Design the front end of a servo motor: it bolts to the machine and carries the front bearing. We need 10,000 a year. Measure z rearward from the mounting face.

- Machine: 130 square, 165 across corners; pilot 110 h7 projecting 3; four 9 mm holes on a 145 circle on the diagonals, M8 screws entered from behind.
- Oil seal 30 × 45 × 7, z −2.5 to 4.5.
- Shaft circlip, 39 across, turning at z 5.5 to 7.
- Bearing 62 outside, z 7 to 23. A keeper behind it must clamp its outer ring; the keeper has three M4 threads on a 70 circle, one at the top.
- Motor frame: face at z 14.5, bore 120 M7. Four M5 bolts on a 135 circle, 15° clockwise of the diagonals as seen from behind, reach forward to z 5.2.
- Winding: starts at z 22, clear bore 81.

The bearing brings 1,615 N radially and 490 N axially. Coolant splashes the outside.

The corners stay solid for 12 mm under the mounting screws. That is thick for a pressure die, where such sections turn porous, so I cast it in A356 in a gravity die and turn the fits.

The bearing seat is a boss with a 4 mm wall, tied to the outer rim by six 3.6 mm ribs, because the 1,615 N enters there and leaves at the machine's face. The boss ends at z 22.7, 0.3 short of the bearing, so the keeper clamps the ring and not the boss. Its screws come from the front, with heads sunk in 8 mm bores behind the pilot's end face and room for sealing washers.

A spigot 5.5 long and 119.99 across centres the frame and carries an O-ring groove. The M5 threads get 9.3 mm of engagement. Behind the plate, corner channels leave 8 mm round each mounting screw's centre for its head.

The part in build123d (millimetres):

```python
"""Front flange."""

import math
from build123d import *

FLANGE_STOCK = 1
DRAFT = 1
CORE_DRAFT = 1.5
LEAD_IN = 0.5
SLIP, FRAME_SLIP = 0.04, 0.01  # off the diameter of a spigot, and of the h6 spigot that centres the frame
CLEAR = 90  # a radius outside every piece
CLEARANCE_HOLE = {2.5: 2.7, 3: 3.4, 4: 4.5, 5: 5.5}
FRONT_BEARING = (30, 62, 16)  # 6206: bore, outside, wide
OIL_SEAL = (30, 45, 7)
SEALING_WASHER = (4.5, 7, 1)  # bonded seal M4: bore, outside, thick
GROOVE_W = 2
GROOVE_DEEP = 1.15
GROOVE_FROM = 1.5
FRAME_AT = 14.5
FRONT_BEARING_AT = 7
SIDE = 130
CORNER_D = 165
FLANGE_T = 12
PILOT_D, PILOT_H = 109.98, 3
RECESS_D, RECESS_DEEP = 88, 0.5
MOUNT_PCD, MOUNT_HOLE = 145, 9
STEP_ARM, STEP_R = 42.3, 10.7  # the corner channels of the step behind the plate
FLANGE_FLOOR, FLANGE_BOSS_D, FLANGE_LOBE_D = 3, 70, 10
RIB_COUNT, RIB_T, RIB_TOP = 6, 3.6, 13
RING_RELIEF_D, RING_RELIEF, CIRCLIP_ROOM_D = 52, 0.7, 41.5
SPIGOT_L, SPIGOT_WALL = 5.5, 3
TIE_PCD = 135
TIE_ANGLE = 30
TIE_M = 5
KEEPER_PCD = 70
KEEPER_M = 4
KEEPER_HEAD_AT = 2
KEEPER_BORE_D = 8
KEEPER_PINCH = 0.3
FRONT_SEAT_D = 120
HALF = SIDE / 2
KEEPER_AT = FRONT_BEARING_AT + FRONT_BEARING[2]
KEEPER_SEAT_AT = KEEPER_HEAD_AT + SEALING_WASHER[2]
SEAL_AT = RECESS_DEEP - PILOT_H


def polar(radius, angle):
    return radius * math.cos(math.radians(angle)), radius * math.sin(math.radians(angle))


def on_circle(diameter, count, first=0):
    return [polar(diameter / 2, first + 360 * k / count) for k in range(count)]


def corners(x, y):
    return [(x, y), (-x, y), (-x, -y), (x, -y)]


MOUNT_HOLES = on_circle(MOUNT_PCD, 4, 45)
TIE_HOLES = on_circle(TIE_PCD, 4, TIE_ANGLE)
KEEPER_HOLES = on_circle(KEEPER_PCD, 3, 90)


def spigot(bore, face, way, slip=SLIP):
    """From its shoulder to its tip: a spigot for that bore, with a 20 degree lead-in."""
    r = (bore - slip) / 2
    return [(r, face), (r, face + way * (SPIGOT_L - 0.8)), (r - 0.3, face + way * SPIGOT_L)]


def groove(bore, face, way):
    """Root radius, and from and to along the axis, of the O-ring groove in that spigot."""
    return bore / 2 - GROOVE_DEEP, *sorted((face + way * GROOVE_FROM, face + way * (GROOVE_FROM + GROOVE_W)))


def mouth(diameter, z, way, size=LEAD_IN):
    """The chamfered mouth of a bore that runs from z in that direction."""
    return [(diameter / 2 + size, z), (diameter / 2, z + way * size)]


def nose(diameter, z, way, size=LEAD_IN):
    """The chamfered end of a round that runs from z in that direction."""
    return [(diameter / 2 - size, z), (diameter / 2, z + way * size)]


FLANGE_BOSS_END, FRONT_SEAT_BORE = KEEPER_AT - KEEPER_PINCH, FRONT_BEARING[1] + 0.01  # J6
SEAL_FLOOR = SEAL_AT + OIL_SEAL[2]
FLANGE_PILOT = [*nose(PILOT_D, -PILOT_H, 1), (PILOT_D / 2, 0)]
FLANGE_SEAL_BORE = [(RECESS_D / 2 + RECESS_DEEP, -PILOT_H), (RECESS_D / 2, SEAL_AT), *mouth(OIL_SEAL[1], SEAL_AT, 1), (OIL_SEAL[1] / 2, SEAL_FLOOR), (CIRCLIP_ROOM_D / 2 - 1, SEAL_FLOOR)]
FLANGE_BEARING_BORE = [*mouth(FRONT_SEAT_BORE, FLANGE_BOSS_END, -1), (FRONT_SEAT_BORE / 2, FRONT_BEARING_AT), (CIRCLIP_ROOM_D / 2 - 1, FRONT_BEARING_AT)]
FLANGE_SPIGOT, FLANGE_GROOVE = spigot(FRONT_SEAT_D, FRAME_AT, 1, FRAME_SLIP), groove(FRONT_SEAT_D, FRAME_AT, 1)


def half_section(points):
    with BuildSketch(Plane.XZ) as section:
        with BuildLine():
            Polyline(*points, close=True)
        make_face()
    return section.sketch


def band(inner, start, end, outer=CLEAR):
    return half_section([(inner, start), (outer, start), (outer, end), (inner, end)])


def rounds(diameter, z, places=((0, 0),)):
    with BuildSketch(Plane.XY.offset(z)) as circles:
        with Locations(*places):
            Circle(diameter / 2)
    return circles.sketch


def slope(length, angle=DRAFT):
    return length * math.tan(math.radians(angle))


def front_flange_casting():
    top = FRAME_AT + SPIGOT_L + FLANGE_STOCK
    with BuildPart() as casting:
        with BuildSketch(Plane.XY.offset(-FLANGE_STOCK)) as plate:
            Rectangle(SIDE, SIDE)
            Circle(CORNER_D / 2, mode=Mode.INTERSECT)
            fillet(plate.vertices(), 2)
        extrude(amount=FRAME_AT + 2 * FLANGE_STOCK, taper=DRAFT)
        for z, grow in ((FLANGE_T, 0), (FRAME_AT + FLANGE_STOCK, slope(FRAME_AT + FLANGE_STOCK - FLANGE_T, 3))):
            with BuildSketch(Plane.XY.offset(z)):
                with Locations(corners(HALF, HALF)[0]):
                    RectangleRounded(2 * (HALF - STEP_ARM + grow), 2 * (HALF - STEP_ARM + grow), STEP_R + grow)
        channel = loft(mode=Mode.PRIVATE)
        with PolarLocations(0, 4):
            add(channel, mode=Mode.SUBTRACT)
        extrude(rounds(PILOT_D + 3 * FLANGE_STOCK, -FLANGE_STOCK), -PILOT_H, taper=3)
        extrude(rounds(FRONT_SEAT_D + 3 * FLANGE_STOCK, FRAME_AT + FLANGE_STOCK), SPIGOT_L, taper=2)

        # The room for the end windings, the bearing boss in it, and ribs between the two
        room = FRONT_SEAT_D / 2 - SPIGOT_WALL
        revolve(half_section([(0, FLANGE_FLOOR), (room - slope(top - FLANGE_FLOOR, CORE_DRAFT), FLANGE_FLOOR), (room, top), (0, top)]), Axis.Z, mode=Mode.SUBTRACT)
        boss_h = FLANGE_BOSS_END + FLANGE_STOCK - FLANGE_FLOOR
        with BuildSketch(Plane.XY.offset(FLANGE_FLOOR)) as boss:
            Circle(FLANGE_BOSS_D / 2 + slope(boss_h, CORE_DRAFT))
            with Locations(*KEEPER_HOLES):
                Circle(FLANGE_LOBE_D / 2 + slope(boss_h, CORE_DRAFT))
            fillet(boss.vertices().filter_by(lambda v: abs(v.Y) > 1), 2)
        extrude(amount=boss_h, taper=CORE_DRAFT)
        fillet(casting.edges().filter_by_position(Axis.Z, FLANGE_FLOOR, FLANGE_FLOOR), 1.5)
        with BuildSketch(Plane.XY.offset(FLANGE_FLOOR)):
            with PolarLocations((FLANGE_BOSS_D / 2 + room) / 2, RIB_COUNT, 90):
                Rectangle(room - FLANGE_BOSS_D / 2 + 2, RIB_T)
        extrude(amount=RIB_TOP - FLANGE_FLOOR, taper=2)

        seal, clip, seat, relief = OIL_SEAL[1] / 2 - FLANGE_STOCK, CIRCLIP_ROOM_D / 2, FRONT_BEARING[1] / 2 - FLANGE_STOCK, FRONT_BEARING_AT - RING_RELIEF
        revolve(half_section([(0, -PILOT_H - FLANGE_STOCK), (seal, -PILOT_H - FLANGE_STOCK), (seal - 0.3, SEAL_FLOOR - FLANGE_STOCK), (clip - 0.2, SEAL_FLOOR - FLANGE_STOCK), (clip, relief),
                              (RING_RELIEF_D / 2, relief), (RING_RELIEF_D / 2 + 0.3, FRONT_BEARING_AT + FLANGE_STOCK), (seat - 0.4, FRONT_BEARING_AT + FLANGE_STOCK),
                              (seat + 0.1, FLANGE_BOSS_END + FLANGE_STOCK), (0, FLANGE_BOSS_END + FLANGE_STOCK)]), Axis.Z, mode=Mode.SUBTRACT)
        extrude(rounds(MOUNT_HOLE - 2 * FLANGE_STOCK, FLANGE_T, MOUNT_HOLES), -FLANGE_T - FLANGE_STOCK, taper=CORE_DRAFT, mode=Mode.SUBTRACT)
    return casting.part


past_boss = FLANGE_BOSS_D / 2 + FLANGE_LOBE_D
with BuildPart() as flange:
    add(front_flange_casting())
    revolve(half_section([*FLANGE_SEAL_BORE[::-1], *FLANGE_PILOT, (CLEAR, 0), (CLEAR, FRAME_AT), *FLANGE_SPIGOT, (past_boss, FRAME_AT + SPIGOT_L),
                          (past_boss, FLANGE_BOSS_END), *FLANGE_BEARING_BORE]), Axis.Z, mode=Mode.INTERSECT)
    revolve(band(*FLANGE_GROOVE), Axis.Z, mode=Mode.SUBTRACT)
    extrude(rounds(MOUNT_HOLE, 0, MOUNT_HOLES), FRAME_AT, mode=Mode.SUBTRACT)
    extrude(rounds(TIE_M, 0, TIE_HOLES), FRAME_AT, mode=Mode.SUBTRACT)
    extrude(rounds(CLEARANCE_HOLE[KEEPER_M], KEEPER_HEAD_AT, KEEPER_HOLES), KEEPER_AT, mode=Mode.SUBTRACT)
    extrude(rounds(KEEPER_BORE_D, SEAL_AT, KEEPER_HOLES), KEEPER_SEAT_AT - SEAL_AT, mode=Mode.SUBTRACT)

result = flange.part
```
